A robot's connector box is a square steel tube, 152.4 mm outside with 8 mm corners and a 3 mm wall. Each end needs a seal: one end presses on the milled face of an iron base, the other on a 4.8 mm steel panel.

Positions are from the box's middle, upward and sideways.
- Four M5 screws on a 136 mm square clamp the whole stack.
- At the base end, two more M5 screws pass through at ±65 mm, 29 mm below the middle.
- Cables come through a 116 mm square opening in the base.
- Two earth terminals with Ø10 washers must touch bare iron at ±65 mm, 50 mm above the middle. Their leads run inward.
- Each joint closes to 1.6 mm.
- Grease, dust and spatter outside.
- 600 a year, for both ends of 300 boxes.

Both ends have the same outline and clamp screws, so one shape serves both and one cutting die is enough. The extra holes and bays lie inside the tube's wall line, where they do no harm at the panel.

The sheet is 2 mm NBR, which stands grease. Closing to 1.6 mm squeezes it by 20%. The outline follows the tube, 152.4 mm square with 8 mm corners.

The opening is 118 mm square, 1 mm clear of the base's on each side. From 41 to 59 mm above the middle it widens to 143 mm. These two bays leave the earth terminals on bare iron, with 1.5 mm beside their washers, and let their leads run inward. At the bays 4.7 mm of rubber remains, still more than the 3 mm edge that presses on it.

Six Ø5.5 holes pass the M5 screws.

The part in build123d (millimetres):

```python
"""Box gasket, drawn flat round the box's middle: x is sideways, y upward. BOX_Z, RELIEF_Z and EARTH_Z are heights over the base's underside."""

from collections import namedtuple
from build123d import *

STOCK = 3     # left on cast faces that are machined
LEAD = 0.5    # lead-in chamfer
RUBBER = 2
PITCH = {3: 0.5, 4: 0.7, 5: 0.8, 6: 1, 8: 1.25, 10: 1.5, 12: 1.75, 14: 2, 16: 2}
TAP_DRILL = {3: 2.5, 4: 3.3, 5: 4.2, 6: 5, 8: 6.8, 10: 8.5, 12: 10.2, 14: 12, 16: 14}
CLEAR = {3: 3.4, 4: 4.5, 5: 5.5, 6: 6.6, 8: 9, 10: 11, 12: 13.5, 16: 18}
Spigot = namedtuple("Spigot", "face d depth")  # a round seat, cut from the outside
Holes = namedtuple("Holes", "face spots d depth kind")  # kind: drill, flat, point (blind, as the drill leaves it), ream, ream through, tap (blind) or nut (tapped through)


def on_z(z, x=0, y=0):
    return Plane((x, y, z), (1, 0, 0), (0, 0, 1))


def grid(w, h, x=0, y=0):
    return [(x + a * w / 2, y + b * h / 2) for a, b in ((1, 1), (-1, 1), (-1, -1), (1, -1))]


def clear(face, spots, size, depth):
    return Holes(face, spots, CLEAR[size], depth, "drill")


NECK_WAY = 116
BOX_W = 152.4
BOX_CORNER = 8
BOX_Z = 102
BOX_SCREWS = grid(136, 136)
RELIEF_Z = BOX_Z - 29
NECK_SCREW_Y = 65
EARTH_Z = BOX_Z + 50
EARTH_ROOM = (143, 18)
NECK_SCREWS = [(side * NECK_SCREW_Y, 0) for side in (-1, 1)]


def outline(points, plane=Plane.XY):
    """A sketch through corners (u, v) or (u, v, radius)."""
    with BuildSketch(plane) as sketch:
        Polygon(*[p[:2] for p in points], align=None)
        for p in points:
            if len(p) > 2:
                fillet(sketch.vertices().sort_by_distance((p[0], p[1], 0))[0], p[2])
    return sketch.sketch


def rounded(plane, w, h, r):
    """A sketch of a rounded rectangle, a slot or a circle."""
    with BuildSketch(plane) as sketch:
        if w == h == 2 * r:
            Circle(r)
        elif min(w, h) == 2 * r:
            SlotOverall(max(w, h), 2 * r, rotation=0 if w > h else 90)
        else:
            RectangleRounded(w, h, r)
    return sketch.sketch


def turned(profile, at=Plane.XY, mode=Mode.ADD):
    """Revolves corners (radius, height) about the plane's normal."""
    return revolve(outline(profile, Plane(at.origin, at.x_dir, -at.y_dir)), Axis(at.origin, at.z_dir), mode=mode)


def block(plane, w, h, r, height, mode=Mode.ADD, taper=0):
    return extrude(rounded(plane, w, h, r), height, taper=taper, mode=mode)


def ream_drill(d):
    return round(d - (0.2 if d <= 13 else 0.5), 1)


def drill_depth(holes):
    """How far the drill's full diameter goes under a blind thread or reamed hole."""
    return holes.depth + (3 * PITCH[holes.d] if holes.kind == "tap" else 1.5)


def hole_shape(holes):
    r, depth = holes.d / 2, holes.depth
    profile = [(0, 0), (r, 0), (r, -depth)]
    if holes.kind in ("tap", "ream"):
        core, deep = TAP_DRILL[holes.d] / 2 if holes.kind == "tap" else ream_drill(holes.d) / 2, drill_depth(holes)
        return profile + [(core, -depth), (core, -deep), (0, -deep - 0.6 * core)]
    return profile + [(0, -depth - (0.6 * r if holes.kind == "point" else 0))]


def machine(*features):
    """Takes faces, bores, pockets and hole patterns out of the piece that is being built."""
    for f in features:
        if isinstance(f, Holes):
            with BuildPart(mode=Mode.PRIVATE) as tool:
                turned(hole_shape(f))
            with Locations(*[f.face * Pos(*s) for s in f.spots]):
                add(tool.part, mode=Mode.SUBTRACT)
        elif isinstance(f, Spigot):
            r = f.d / 2
            turned([(r - LEAD, 0), (r, -LEAD), (r, -f.depth), (r + 2 * STOCK, -f.depth), (r + 2 * STOCK, 0)], f.face, Mode.SUBTRACT)
        elif f.root:
            with BuildPart(mode=Mode.PRIVATE) as tool:
                block(f.face.offset(-f.depth), f.w, f.h, f.r, f.depth)
                fillet(tool.faces().sort_by(Axis(f.face.origin, f.face.z_dir))[0].edges(), f.root)
            add(tool.part, mode=Mode.SUBTRACT)
        elif f.lead:
            turned([(0, 0), (f.r + f.lead, 0), (f.r, -f.lead), (f.r, -f.depth), (0, -f.depth)], f.face, Mode.SUBTRACT)
        else:
            block(f.face.offset(-f.depth), f.w, f.h, f.r, f.depth + f.over, Mode.SUBTRACT)


BOX_GASKET_SCREWS = [*BOX_SCREWS, *[(y, RELIEF_Z - BOX_Z) for y, _ in NECK_SCREWS]]


def box_gasket_way():
    """The corners of its opening: the base's opening with 1 mm to spare, and a bay for each earth terminal."""
    way, bay, low = NECK_WAY / 2 + 1, EARTH_ROOM[0] / 2, EARTH_Z - BOX_Z - EARTH_ROOM[1] / 2
    right = [(way, -way, 8), (way, low, 2), (bay, low, 3), (bay, low + EARTH_ROOM[1], 3)]
    return right + [(-y, z, r) for y, z, r in right[::-1]]


with BuildPart() as rubber:
    block(Plane.XY, BOX_W, BOX_W, BOX_CORNER, RUBBER)
    extrude(outline(box_gasket_way()), RUBBER, mode=Mode.SUBTRACT)
    machine(clear(on_z(RUBBER), BOX_GASKET_SCREWS, 5, RUBBER))

result = rubber.part
```
